A delivery robot has a flat 3 mm ABS side panel whose rear edge must be held from inside, with no screw showing, and set flush with the next cover by moving it 1 mm in or out. Measured inward from the panel's inside face, a frame post spans 14 to 39 mm; a flat surface over it faces rearward and has an M4 thread behind it at 26.5 mm. The panel's edge lies 29.5 mm behind that surface. The joint sees only handling and wiping indoors, and 1,200 are needed a year, six to a robot.

The panel needs a hidden hold with sideways adjustment, so I use an angle: one leg bonded to the panel, the other screwed to the post. It is 2 mm mild steel, laser cut, bent once and zinc plated, which needs no die.

The bonded leg is 28 mm long and stops 1.5 mm short of the panel's edge, so it stays out of sight. At 40 mm wide it leaves a flat of 24 x 40 = 960 mm² for adhesive beyond the bend. The screwed leg reaches 36 mm, across most of the post. Its hole, 26.5 mm from the panel, is a slot of 7 x 4.5 mm, which lets an M4 screw sit 1.5 mm either way.

The part in CadQuery (millimetres):

```python
"""Panel bracket. Screwed to the frame post; its slot lets the panel be set flush with the next cover.
Inward is -x, and z points to the rear from the flat surface over the post."""

import cadquery as cq

WALL = 3
GREY = 262
PANEL_BRACKET = (36, 40, 28)
PANEL_BRACKET_SLOT = 7
BRACKET_T = 2
TUBE = 25
FRAME_X = 220
CLEAR = {3: 3.4, 4: 4.5, 5: 5.5, 6: 6.6, 8: 9}

POST_X = FRAME_X + TUBE / 2


def angle_bracket(reach, width, height):
    """The upright leg is bonded to a cover, whose inside lies on x = 0.
    Bent from sheet; inner radius of one thickness."""
    t = BRACKET_T
    return (
        cq.Workplane("XZ")
        .polyline([(0, 0), (0, height), (-t, height), (-t, t), (-reach, t), (-reach, 0)])
        .close()
        .extrude(width / 2, both=True)
        .edges("|Y and >X and <Z")
        .fillet(2 * t)
        .edges(cq.selectors.NearestToPointSelector((-t, 0, t)))
        .fillet(t)
    )


slot = (
    cq.Workplane("XY")
    .center(POST_X + WALL - GREY, 0)
    .slot2D(PANEL_BRACKET_SLOT, CLEAR[4])
    .extrude(BRACKET_T)
)

bracket = angle_bracket(*PANEL_BRACKET).cut(slot)

result = bracket
```
